An X-ray counter's electronics sit in the lower end of a round can. This part closes the can, holds the circuit board and carries the connector. Ten are needed a year.

- Can: 92 mm outside, 78 inside; three M3 threads in its end face on a radius of 42.5.
- Board: round, 77 mm, 1.6 thick, give or take a tenth of that. It bears upward on a land of 72 mm bore; its underside lies nominally 11.7 mm inside the end face. It must be clamped at any thickness in that range.
- Pin: 1.5 mm thick, through the can's wall into a notch in the board's edge, to keep the board from turning. Its axis lies 12.5 mm inside the end face, and it reaches in to a radius of 37. Seen from the can's open end, it stands 30° anticlockwise of a screw.
- Connector: M12 × 1 body, 5 mm of thread behind its flange, on the centre line. Its lead is joined to the board with the part off, so its slack needs room inside.
- The can empties to vacuum during ascent.

The brief wants a clamp, a lid and a connector plate on one axis. I turn them as one piece from 6061-T6.

A rim of 77.8 mm outside and 72 inside enters the can and presses the board's edge against the land, which has the same 72 mm bore. The rim is 12 mm high, so with a nominal board the lid stops 0.3 mm short of the can. A board 0.16 mm thinner still leaves 0.14 mm, so the lid never stops on the can first. An unbroken rim can stop on the pin, though: the pin's underside lies 1.55 mm below the land, so it stands 0.11 mm proud of a 1.44 mm board, which is then not clamped there. A notch 3 mm wide and 0.5 deep, right across the rim's end, still clears the pin by 0.39 mm with that board. The three screws let the cap go on in three positions, so I mill three such notches, 120° apart, and one always lies over the pin.

Inside the rim, a space 72 mm across and 12 deep takes the coiled lead. The floor is 6 mm thick, which holds the connector's 5 mm of thread. The flange matches the can's 92 mm and has 3.4 mm screw holes. A 2 mm hole lets the air out.

The model, in FreeCAD:

```python
"""Counter cap. Its rim is faced to nip the board, and encloses the slack of the connector's lead.

z = 0 is the flange's inner face, 0.3 outside the can's end face with a nominal board; z points into the can.
"""

import math
import FreeCAD as App
import Part
from FreeCAD import Vector

UNC_2 = 2.18  # the thread #2-56
CLEAR = {UNC_2: 2.3, 3: 3.4, 4: 4.5, 5: 5.5, 6: 6.6, 8: 8.5, 12: 12.5}
PLUG_FLOOR = 6
CAN_D = 92
CAN_DEEP = 126
CAN_BORE = 78
CAN_LAND_BORE = 72
BOARD_Z = -114
CAN_SCREW_R = 42.5
VENT_D = 2
PIN_NOTCH_WIDE, PIN_NOTCH_DEEP = 3, 0.5  # clears the pin that keeps the board from turning


def polar(r, angle):
    return r * math.cos(math.radians(angle)), r * math.sin(math.radians(angle))


def circle_of(r, count, start=0):
    return [polar(r, start + 360 * k / count) for k in range(count)]


def turned(*points):
    """A solid of revolution from (radius, z) points; its seam lies at -X, within a pin notch."""
    corners = [Vector(-x, 0, z) for x, z in points]
    face = Part.Face(Part.makePolygon(corners + corners[:1]))
    return face.revolve(Vector(0, 0, 0), Vector(0, 0, 1), 360)


def holes(places, d, depth):
    return [Part.makeCylinder(d / 2, depth, Vector(x, y, -depth)) for x, y in places]


GRID_SIDE = 45  # the vent hole's bearing
CAN_SCREWS = circle_of(CAN_SCREW_R, 3, 90)

r, floor, rim = CAN_BORE / 2 - 0.1, -PLUG_FLOOR, BOARD_Z + CAN_DEEP
cap = turned((6, floor), (CAN_D / 2 - 0.5, floor), (CAN_D / 2, floor + 0.5), (CAN_D / 2, 0), (r, 0), (r, rim - 0.5), (r - 0.5, rim), (CAN_LAND_BORE / 2, rim), (CAN_LAND_BORE / 2, 0), (6, 0))
cap = cap.cut(holes(CAN_SCREWS, CLEAR[3], PLUG_FLOOR))
cap = cap.cut(holes([polar(CAN_D / 4, GRID_SIDE)], VENT_D, PLUG_FLOOR))
notch = Part.makeBox(8, PIN_NOTCH_WIDE, 2 * PIN_NOTCH_DEEP, Vector(r - 4, -PIN_NOTCH_WIDE / 2, rim - PIN_NOTCH_DEEP))
# the pin lies at -X; the screws let the cap go on in three positions
cap = cap.cut([notch.rotated(Vector(0, 0, 0), Vector(0, 0, 1), angle) for angle in (60, 180, 300)])

result = cap.removeSplitter()
Part.show(result)
```
